Design the body of a robot arm's large joint. The origin is where the joint axis z meets the side port's axis x. From below, a 110 mm gear unit seats at z = -26 on twelve M4 (102 circle); the turning flange's screw heads reach up to z = -58.4. The gap to that flange is sealed by a slide ring of 113 mm bore round the body's lower end, and by a rubber band on it, 118 mm across, which presses up against a shoulder at z = -56.5. Above the gear, on the same axis, come a 32 x 4 lip seal, a 37 x 7 bearing starting at z = -21, and an 85 mm stator from z = -13 to 11. A 106 mm bearing plate seats at z = 14 on four M5 (98 circle, from 25°); through it a 4 mm brake pin, 47 mm from the axis toward +y, dips to z = 13.8. A neighbouring link mounts at x = 70.85 with an 88 mm pilot, 7.5 long, and ten M4 on a 102 circle, in fans of five at 27.5° centred on ±y. The pilot has a hole for an M4 lock screw on its +z side, 3 mm deep and 4 mm from the port's face. A lid closes a rim that crosses the axis at z = 43 and rises 15° toward the port. Wires run from port to lid. Worst torque is 215 N m; surroundings are IP54; 9,000 are needed a year.

The shape is a barrel with a blended side neck, hollow from three sides, and 9,000 a year pays for a permanent mould. I choose gravity die casting in A356, which gives sound metal round the threads. The cast hollows have draft, and pockets between ribs lighten the ring round the stator.

The barrel is 117 mm across. That leaves 3.5 mm round the gear, only 1.5 mm inside the slide ring at the lower end, and 4.2 mm at the bearing plate's seat, which the draft thins to about 3.5 at the rim. Gear seat, seal, bearing and stator bores are all machined on one axis, because the gear's input sits rigidly on the motor shaft; the bearing bore is held within 0.015 of the gear's seat.

At 215 N m each gear screw carries 215 / (12 × 0.051) = 350 N sideways, which the clamped joint takes by friction. Port threads are 10 mm deep, 2.5 diameters, since they are in cast aluminium. A 26 mm wide window joins the port to the space under the lid. An M4 lock screw enters through the port's rim and goes 3 mm into the pilot's hole, so that the link can't twist back.

The part in CadQuery (millimetres):

```python
"""Large housing."""

import math
import cadquery as cq

LEAD = 0.4  # lead-in chamfer
DRAFT = math.tan(math.radians(1.5))
PITCH = {2: 0.4, 2.5: 0.45, 3: 0.5, 4: 0.7, 5: 0.8, 6: 1, 8: 1.25}
CLEAR = {2: 2.4, 2.5: 2.9, 3: 3.4, 4: 4.5, 5: 5.5, 6: 6.6}


class Joint:
    """What both sizes share, and what follows from a size's own numbers."""
    wall = 4.2
    band_room = 4.3
    way_floor = -9  # wire ways

    def __init__(j):
        j.plate_screw = j.screw + 1
        j.recess = j.pilot_h + 0.7
        j.spigot_d = 2 * j.r - 4
        j.ring_z = j.gear_z0 + j.spline_h
        j.front_z = j.gear_z1 + j.seal_w + 1
        j.hub_top = j.front_z + j.bearing_w
        j.stack_z0 = j.hub_top + 1
        j.port_angles = [side + a for side in (90, 270) for a in j.port_fan]


class Large(Joint):
    """Axes 1 to 3."""
    r, port_r, side = 58.5, 57.5, 70.85
    rim_z, slant, flare_up, flare_down = 43, 15, 72, 61
    top = 66
    flange_t, skirt_z, shoulder_z = 3, -58, -56.5
    screw, port_pcd, port_fan, port_screw_l = 4, 102, (-55, -27.5, 0, 27.5, 55), 12
    post_r = 49
    pilot_d, pilot_h = 88, 7.5
    lock_z = 4
    gear_d, gear_z0, gear_z1 = 110, -60, -26
    gear_pcd, gear_screws, gear_screw_l = 102, 12, 30
    spline_h = 10
    bearing_d, bearing_w, seal_d, seal_w = 37, 7, 32, 4
    stator_d, hub_d = 85, 45
    seat_z, plate_top, plate_d, plate_screws, plate_screw_l = 14, 22, 106, (25, 115, 205, 295), 16
    pockets, pocket_r, pocket_w, pocket_z = ((37, 78), (127, 193), (217, 283), (307, 336)), 49.7, 7.4, -12
    pin_r, pin_angle, way_w, way_top, plug_way = 47, 90, 26, 41, 56.1


LARGE = Large()
PIN_D = 4


def polar(r, angle):
    return r * math.cos(math.radians(angle)), r * math.sin(math.radians(angle))


def on_circle(d, angles):
    return [polar(d / 2, a) for a in angles]


def spaced(count):
    return [(k + 0.5) * 360 / count for k in range(count)]


def turned(profile):
    """Turns a profile of (diameter, z) about the z axis."""
    return cq.Workplane("XZ").polyline([(d / 2, z) for d, z in profile]).close().revolve(360, (0, 0), (0, 1))


def tap(body, plane, points, d, depth):
    """Tapped holes that go into a face against its normal."""
    holes = body.copyWorkplane(cq.Workplane(plane)).pushPoints(points)
    return holes.cboreHole(d - PITCH[d], d, depth, depth + 3 * PITCH[d])


def closed_spline(points):
    edge = cq.Edge.makeSpline(points, periodic=True, parameters=list(range(len(points) + 1)))
    return cq.Wire.assembleEdges([edge])


def arc_slot(z, r, a0, a1, width):
    inner, outer, middle = r - width / 2, r + width / 2, (a0 + a1) / 2
    return (
        cq.Workplane("XY", origin=(0, 0, z))
        .moveTo(*polar(outer, a0))
        .threePointArc(polar(outer, middle), polar(outer, a1))
        .tangentArcPoint(polar(inner, a1), relative=False)
        .threePointArc(polar(inner, middle), polar(inner, a0))
        .tangentArcPoint(polar(outer, a0), relative=False)
        .close()
        .val()
    )


def neck(j):
    """The blend that leaves the barrel along an oval and runs out round at the side port."""
    r, rings = j.r - 0.3, [[] for _ in range(6)]
    for k in range(48):
        across, up = polar(1, 90 + 7.5 * k)
        foot = cq.Vector(*polar(r, 86 * across), up * (j.flare_up if up > 0 else j.flare_down))
        outward = cq.Vector(0, foot.y, foot.z).normalized()
        mouth = outward * j.port_r + cq.Vector(j.side, 0, 0)
        crease = cq.Vector(math.sqrt(r ** 2 - mouth.y ** 2), mouth.y, mouth.z)
        along = (cq.Vector(foot.y * outward.y / foot.x, 0, 0) - outward).normalized()
        blend = cq.Edge.makeBezier([foot, foot + along * (0.7 * (crease - foot).Length), mouth + (crease - mouth) * 0.7, mouth])
        for i, points in enumerate(rings):
            points.append(blend.positionAt(i / 5))
    root = closed_spline([cq.Vector(-5, 0.8 * p.y, p.z) for p in rings[0]])
    wires = [closed_spline(points) for points in rings]
    faces = [
        cq.Face.makeFromWires(root),
        *cq.Solid.makeLoft([root, wires[0]]).Faces(),
        *cq.Solid.makeLoft(wires).Faces(),
        cq.Face.makeFromWires(wires[-1]),
    ]
    return cq.Workplane(obj=cq.Solid.makeSolid(cq.Shell.makeShell(faces)))


def housing_skin(j):
    reach = 2 * j.r
    rise = reach * math.tan(math.radians(j.slant))
    between = (
        cq.Workplane("XZ")
        .polyline([(-reach, j.skirt_z), (reach, j.skirt_z), (reach, j.rim_z + rise), (-reach, j.rim_z - rise)])
        .close()
        .extrude(reach, both=True)
    )
    return cq.Workplane("XY").circle(j.r).extrude(2 * j.r, both=True).union(neck(j)).intersect(between)


def cap_room(j):
    """The cast hollow on the cap's side: motor well, pockets between ribs and wire way."""
    room_d, well_d, top = 2 * (j.r - j.wall), j.stator_d - 2, j.top + 10
    room = turned([
        (0, top), (room_d + 1.4 * DRAFT * (top - j.seat_z), top), (room_d, j.seat_z), (well_d + 0.8, j.seat_z),
        (well_d + 0.8 - 1.4 * DRAFT * (j.seat_z - j.front_z), j.front_z), (j.hub_d + 0.6, j.front_z), (j.hub_d, j.hub_top), (0, j.hub_top)])
    mouth = j.seat_z + 2
    for a0, a1 in j.pockets:
        room = room.union(cq.Workplane(obj=cq.Solid.makeLoft([
            arc_slot(j.pocket_z, j.pocket_r, a0, a1, j.pocket_w - 2 * DRAFT * (mouth - j.pocket_z)),
            arc_slot(mouth, j.pocket_r, a0, a1, j.pocket_w)])))
    behind_guard = [arc_slot(z, j.plug_way - 5, -9, 9, 10 + 2 * DRAFT * (z - j.way_top)) for z in (j.way_top - 2, j.top)]
    return room.union(cq.Workplane(obj=cq.Solid.makeLoft(behind_guard)))  # lets a bus plug pass


def port_room(j):
    """The cast hollow behind the side port, and the window that takes the wires under the cap."""
    mouth_r = j.pilot_d / 2 - 1
    barrel = cq.Workplane("XY").circle(j.r + 0.3).extrude(j.r, both=True)
    window = (
        cq.Workplane("ZY", origin=(j.r + 1.5, 0, (j.way_floor + j.way_top) / 2))
        .sketch()
        .rect(j.way_top - j.way_floor, j.way_w)
        .vertices()
        .fillet(4)
        .finalize()
        .extrude(j.r + 1.5 - j.stator_d / 2 - 3, taper=2)
    )
    return (
        cq.Workplane("XY")
        .polyline([(0, 0), (0, mouth_r - DRAFT * j.side), (j.side, mouth_r), (j.side, 0)])
        .close()
        .revolve(360, (0, 0), (1, 0))
        .cut(barrel)
        .union(window)
    )


def port_recess(j):
    r = j.pilot_d / 2
    return (
        cq.Workplane("XY", origin=(j.side, 0, 0))
        .polyline([(0, 0), (0, r + LEAD), (-LEAD, r), (-j.recess, r), (-j.recess, 0)])
        .close()
        .revolve(360, (0, 0), (1, 0))
    )


j = LARGE

casting = housing_skin(j)
casting = casting.cut(
    cq.Workplane("XY", origin=(0, 0, j.skirt_z))
    .circle(j.spigot_d / 2 + j.band_room)
    .circle(j.spigot_d / 2)
    .extrude(j.shoulder_z - j.skirt_z)
)
casting = casting.cut(cap_room(j)).cut(port_room(j))
# gear seat, seal, front bearing and stator on one axis
casting = casting.cut(turned([
    (0, j.skirt_z), (j.gear_d + 2 * LEAD, j.skirt_z), (j.gear_d, j.skirt_z + LEAD), (j.gear_d, j.gear_z1),
    (j.seal_d + 2 * LEAD, j.gear_z1), (j.seal_d, j.gear_z1 + LEAD), (j.seal_d, j.front_z),
    (j.bearing_d, j.front_z), (j.bearing_d, j.hub_top - LEAD), (j.bearing_d + 2 * LEAD, j.hub_top),
    (j.bearing_d + 2 * LEAD, j.stack_z0), (j.stator_d, j.stack_z0), (j.stator_d, j.seat_z - LEAD),
    (j.stator_d + 2 * LEAD, j.seat_z), (0, j.seat_z)]))
casting = casting.cut(port_recess(j))

# gear, plate, pin and port holes
under_face = cq.Plane((0, 0, j.gear_z1), (1, 0, 0), (0, 0, -1))
top_face = cq.Plane((0, 0, j.seat_z), (1, 0, 0), (0, 0, 1))
port_plane = cq.Plane((j.side, 0, 0), (0, 0, -1), (1, 0, 0))
grip = j.gear_z1 - j.ring_z
casting = tap(casting, under_face, on_circle(j.gear_pcd, spaced(j.gear_screws)), j.screw, j.gear_screw_l - grip + 1.5)
casting = tap(casting, top_face, on_circle(2 * j.post_r, j.plate_screws), j.plate_screw, j.plate_screw_l - j.plate_top + j.seat_z + 1.2)
casting = casting.copyWorkplane(cq.Workplane(top_face)).pushPoints([polar(j.pin_r, j.pin_angle)]).hole(PIN_D + 0.5, 4)
casting = tap(casting, port_plane, on_circle(j.port_pcd, j.port_angles), j.screw, j.port_screw_l - j.flange_t + 1)

# A screw through the port's rim into the pilot: it clocks the coupling and bars it from twisting back.
start = j.pilot_d / 2 + 2.5 * j.screw
lock_well = cq.Plane((j.side - j.lock_z, 0, j.port_r + 1.5), (1, 0, 0), (0, 0, 1))
lock = cq.Plane((j.side - j.lock_z, 0, start), (1, 0, 0), (0, 0, 1))
casting = casting.copyWorkplane(cq.Workplane(lock_well)).pushPoints([(0, 0)]).hole(CLEAR[j.screw], j.port_r + 1.5 - start)
casting = tap(casting, lock, [(0, 0)], j.screw, 2.5 * j.screw + 0.2)

result = casting
```
